This part closes the top of a roller pump in an aseptic filling machine. It keeps fingers off the rollers, and operators take it off by hand to change the hose.

Datum: the pump's axis, on the housing's top face.
- The housing is a ring, 66 mm inside and 104 mm outside.
- At the hose outlet it has a window 22 mm wide, open at the top. The hose clamp stands outside and closes it up to 21 mm below the datum.
- It has two M5 threads, 10 mm deep, at 43 mm radius, at 35° and 155° from the hose outlet.
- The screws are bought thumb screws with 20 mm of thread.
- The rotor turns 20.7 mm below the datum.
- Disinfectant is sprayed from above and must not gather in hollows or run into the joint.

Twenty a year.

Three things need to fit, the housing's bore, its two threads and its window. A disc turned from 316 bar fits the bore, the two holes are drilled in a jig, and a tongue for the window is welded on in the same jig. Then the lid is polished.

A spigot of 65.9 mm, 3 mm deep, drops into the bore and centres the lid. It stays 17.7 mm above the rotor. A flat overhang of 2.5 mm doesn't keep the joint dry: a hanging drop is wider than that, so it touches the housing and creeps in. The disc is therefore 116 mm across, with a lip that hangs down from its rim, 112 mm inside and 5 mm deep. Drops fall from the lip, 4 mm clear of the housing and below the joint. The top is flat, without hollows, and its edge is bevelled.

The lid is 12 mm thick where the screws pass. A washer under each head takes 1 mm more, so of their 20 mm, 7 mm reach into the housing, inside its 10 mm of thread. The holes are 5.5 mm. Because they lie 120° apart, the lid fits only one way round. They also lead from the sprayed top down to the joint, so the washers are silicone and seal them.

A disc alone closes only the top. Between it and the hose clamp the housing's window stays open, 22 mm wide and 21 mm high, and the rollers turn 22 mm behind it, within a finger's reach. So a tongue fills this opening: 21 mm wide, 4 mm thick and 20 mm long, welded under the disc toward the hose outlet, 47 to 51 mm from the axis. It ends 1 mm above the clamp's top, which leaves no way in for a finger. The disc rests on the housing right beside the tongue's ends, so there the seam is laid in a bevel and dressed flush. The tongue enters the window before the spigot reaches the bore, with 0.5 mm of play on each side, so the lid then needs only a nudge, not a turn, to find its threads.

The part in build123d (millimetres):

```python
"""Pump lid."""

import math
from build123d import *

CUT = Mode.SUBTRACT
UP = (Align.CENTER, Align.CENTER, Align.MIN)
CLEAR = {2.5: 2.9, 3: 3.4, 4: 4.5, 5: 5.5, 6: 6.6, 8: 9, 10: 11}  # ISO 273 clearance holes
LEAD_IN = 0.5
HEAD_D = 104
TRACK_D = 66
LID_T = 12
LID_SCREWS = [Rot(0, 0, a) * Pos(43, 0) for a in (35, 155)]
LIP_IN, LIP_OUT, LIP_H = HEAD_D + 8, HEAD_D + 12, 5  # drops fall from this lip, 4 clear of the housing
TONGUE_X, TONGUE_W, TONGUE_L = (47, 51), 21, 20  # fills the housing's window above the hose clamp


def rod(d, z0, z1, mode=Mode.ADD):
    """A cylinder from z0 to z1 at each current place."""
    with Locations((0, 0, min(z0, z1))):
        Cylinder(d / 2, abs(z1 - z0), align=UP, mode=mode)


def holes(places, d, depth):
    """Holes that go in at each place, against its z."""
    with Locations(*places):
        rod(d, -depth, 0, CUT)


def half_section(points, broken=LEAD_IN):
    """A turned outline from (diameter, z) points, with its square outside corners chamfered."""
    corners = [Vector(d / 2, z) for d, z in points]
    way = math.copysign(1, sum(a.cross(b).Z for a, b in zip(corners, corners[1:] + corners[:1])))
    outline = []
    for a, b, c in zip(corners[-1:] + corners[:-1], corners, corners[1:] + corners[:1]):
        come, go = b - a, c - b
        square = abs(come.dot(go)) < 1e-6 and come.cross(go).Z * way > 0
        if broken and square and b.X > 0 and min(come.length, go.length) >= 2.9 * broken:
            outline += [b - come.normalized() * broken, b + go.normalized() * broken]
        else:
            outline.append(b)
    return Face(Wire.make_polygon([(p.X, 0, p.Y) for p in (outline if way > 0 else outline[::-1])]))


def turned(points, broken=LEAD_IN, mode=Mode.ADD):
    """Revolves such an outline about z, at each current place."""
    add(Solid.revolve(half_section(points, broken), 360, Axis.Z), mode=mode)


with BuildPart() as lid:
    turned([(0, -3), (TRACK_D - 0.1, -3), (TRACK_D - 0.1, 0), (LIP_IN, 0), (LIP_IN, -LIP_H), (LIP_OUT, -LIP_H), (LIP_OUT, LID_T - 3), (LIP_OUT - 6, LID_T), (0, LID_T)])
    with Locations((sum(TONGUE_X) / 2, 0, 0)):  # welded on, the seam flush at its two ends
        Box(TONGUE_X[1] - TONGUE_X[0], TONGUE_W, TONGUE_L, align=(Align.CENTER, Align.CENTER, Align.MAX))
    holes([p * Pos(0, 0, LID_T) for p in LID_SCREWS], CLEAR[5], LID_T)  # sealed by a silicone washer under each screw's head

result = lid.part
```
